The output of a two-axis wrist: two side gears turn this part, and the user's tool is screwed to it. Distances run along the roll axis from the point where it crosses the pitch axis.

- Side gears: 40 straight teeth, module 2, 20 degrees, 12 mm face, axes at 90 degrees. Ratio 40 to 32.
- Bearing face at 24 mm: only the inner ring, 25 to 28.8 mm across, may be touched, and it must be clamped.
- Shaft end: 21.8 mm across with a flat 8.9 mm from the axis, reaching to 31 mm, with four M3 pilots 12 mm deep on a 15 mm circle.
- Tool: 0.5 kg, on an adapter made to this part's pattern, at most 60 mm out. Its angle must repeat after refitting.
- The user must see the roll zero by eye.
- Peak roll torque: 2.88 N m.
- 50 a year.

Gear and tool face are one piece, so the roll torque goes from the teeth to the tool without crossing a joint. Two meshes share 2.88 N m at a mean radius of 28.2 mm: 51 N each, about 6 MPa at the tooth root. PETG takes that, and the teeth need no cutter when printed.

The tool face lies on the bed, 50 mm across and 50 mm out. It has six M3 pilots on a 36 mm circle, a 6 mm centre bore and a 4 mm dowel hole, which fixes the adapter's angle. A notch in the rim beside the dowel hole marks zero.

At the back, a 28.6 mm boss touches only the inner ring. The D-shaped pocket is 7.2 mm deep for a key that reaches 7 mm, so the boss meets the bearing before the key bottoms. Four M3 x 25 screws with sunk heads pull it tight, with 9.4 mm of thread in the shaft.

The part in CadQuery (millimetres):

```python
"""Small bevel."""

import math
import cadquery as cq

M3_CLEAR, M3_PILOT, M3_HEAD_BORE = 3.4, 2.5, 6.2  # the screws form their own threads
LEAD = 0.5  # lead-in of the bores and the pocket, and chamfer round the tool face
PUSH = 0.2  # room between the key's end and the pocket's floor
LAYER = 0.2  # of the prints
DOWEL_D, DOWEL_H = 4, 6  # hole for the adapter's dowel; the notch is half as deep
MODULE, PRESSURE_ANGLE, FACE, BACKLASH = 2, 20, 12, 0.3
LARGE_TEETH = 40
SMALL_TEETH = 32
TOE_RIM, HEEL_RIM = 4, 5  # under the pitch cone
TOE_Z = {LARGE_TEETH: 24.1, SMALL_TEETH: 30.4}  # the points of the teeth are faced off here
CONE = MODULE * math.hypot(LARGE_TEETH, SMALL_TEETH) / 2
ROLL_SHOULDER_D = 28.6
HUB_Y = 24
TOOL_Y, TOOL_D, TOOL_CIRCLE, TOOL_PILOT_H = 50, 50, 36, 8  # tool face: six pilots for M3, a centre bore and a dowel hole
ZERO_MARK = 1.2  # notch in its rim at the dowel hole
SHAFT_BORE, SHAFT_CIRCLE = 6, 15
SHAFT_KEY_D, SHAFT_KEY_FLAT, SHAFT_KEY_H = 22, 9, 7
TOOL_SCREW_Y = 46.6


def turned(*points):
    """A solid of revolution about Z, from its half section through (radius, z)."""
    return cq.Workplane("XZ").polyline(points).close().revolve(360, (0, 0, 0), (0, 1, 0))


def bore(d, z0, z1, lead=LEAD):
    """A bore that is entered at z0, with its lead-in."""
    way = math.copysign(lead, z1 - z0)
    return turned((0, z0), (d / 2 + lead, z0), (d / 2, z0 + way), (d / 2, z1), (0, z1))


def bridge_steps(bore, hole):
    """Relief in the ceiling of a counterbore that opens to the bed (along +z here): a channel one layer deep and
    a square two deep, so that the printer lays straight bridges round the hole and needs no support."""
    width = hole + 0.1
    channel = cq.Workplane().circle(bore / 2).extrude(-LAYER).intersect(cq.Workplane().box(2 * bore, width, 4 * LAYER))
    return channel.union(cq.Workplane().rect(width, width).extrude(-2 * LAYER))


def cone_angle(teeth):
    return math.asin(MODULE * teeth / 2 / CONE)


def cone_point(teeth, along, up):
    """(radius, z) of the point so far along the pitch cone from its apex, and so far toward the tips."""
    angle = cone_angle(teeth)
    return along * math.sin(angle) + up * math.cos(angle), along * math.cos(angle) - up * math.sin(angle)


def tooth_rim(teeth):
    """The toothed ring in section: under the toe, the faced point at the toe, the tip at the heel, under the heel."""
    toe, heel_tip, z = cone_point(teeth, CONE - FACE, -TOE_RIM), cone_point(teeth, CONE, MODULE), TOE_Z[teeth]
    facing = [(toe[0] + (toe[1] - z) / math.tan(cone_angle(teeth)), z), (z * heel_tip[0] / heel_tip[1], z)]
    return [toe, facing, heel_tip, cone_point(teeth, CONE, -HEEL_RIM)]


def tooth_gap(teeth):
    """One gap on the +x side: the involutes of the back cone's spur gear, drawn in toward the apex."""
    angle, pressure = cone_angle(teeth), math.radians(PRESSURE_ANGLE)
    pitch_r = CONE * math.tan(angle)
    involute = lambda r: math.tan(a := math.acos(min(1, pitch_r * math.cos(pressure) / r))) - a
    flank = []
    for height in (-1.25, -0.8, -0.4, 0, 0.4, 0.8, 1.25):
        r = pitch_r + height * MODULE
        half = (math.pi * MODULE + BACKLASH) / (4 * pitch_r) + involute(r) - involute(pitch_r)
        flank.append((r * math.cos(half) - pitch_r, r * math.sin(half)))
    ends = []
    for along in (CONE - FACE - 1, CONE + 1):
        r, z = cone_point(teeth, along, 0)
        left = [(u * along / CONE, v * along / CONE) for u, v in flank]
        right = [(u, -v) for u, v in left]
        plane = cq.Plane((r, 0, z), (math.cos(angle), 0, -math.sin(angle)), (r, 0, z))
        ends.append(cq.Workplane(plane).spline(left).lineTo(*right[-1]).spline(right[::-1]).close().val())
    return cq.Solid.makeLoft(ends, True)


def shaft_key(z, height):
    chord = math.sqrt((SHAFT_KEY_D / 2) ** 2 - SHAFT_KEY_FLAT**2)
    return (
        cq.Workplane(origin=(0, 0, z))
        .moveTo(SHAFT_KEY_FLAT, -chord)
        .threePointArc((-SHAFT_KEY_D / 2, 0), (SHAFT_KEY_FLAT, chord))
        .close()
        .extrude(height)
    )


toe, facing, heel_tip, heel = tooth_rim(SMALL_TEETH)
tool, boss = TOOL_D / 2, ROLL_SHOULDER_D / 2
gear = turned((0, HUB_Y), (boss, HUB_Y), (boss, toe[1]), toe, *facing, heel_tip, heel,
              (tool, heel[1] + heel[0] - tool), (tool, TOOL_Y - LEAD), (tool - LEAD, TOOL_Y), (0, TOOL_Y))

gap = tooth_gap(SMALL_TEETH)
gear = gear.cut(
    cq.Workplane().polarArray(0, 180 / SMALL_TEETH, 360, SMALL_TEETH).eachpoint(lambda loc: gap.moved(loc), True)
)

gear = gear.cut(shaft_key(HUB_Y, SHAFT_KEY_H + PUSH))  # deeper than the key, so that the boss clamps the bearing
gear = gear.newObject(gear.faces("<Z").val().innerWires()[0].Edges()).chamfer(LEAD)
gear = gear.cut(bore(SHAFT_BORE, TOOL_Y, HUB_Y))
gear = gear.cut(bore(DOWEL_D, TOOL_Y, TOOL_Y - DOWEL_H).translate((0, -TOOL_CIRCLE / 2, 0)))
gear = gear.cut(
    cq.Workplane()
    .rect(ZERO_MARK, ZERO_MARK)
    .extrude(-DOWEL_H / 2)
    .rotate((0, 0, 0), (0, 0, 1), 45)
    .translate((0, -tool, TOOL_Y))
)

steps = bridge_steps(M3_HEAD_BORE, M3_CLEAR).val()
bridges = (
    cq.Workplane(origin=(0, 0, TOOL_SCREW_Y))
    .polarArray(SHAFT_CIRCLE / 2, 45, 360, 4)
    .eachpoint(lambda loc: steps.moved(loc), True)
)
result = (
    gear.faces(">Z")
    .workplane(origin=(0, 0, TOOL_Y))
    .polarArray(SHAFT_CIRCLE / 2, 45, 360, 4)
    .cboreHole(M3_CLEAR, M3_HEAD_BORE, TOOL_Y - TOOL_SCREW_Y)
    .cut(bridges)
    .polarArray(TOOL_CIRCLE / 2, 0, 360, 6)
    .hole(M3_PILOT, TOOL_PILOT_H)
)
```
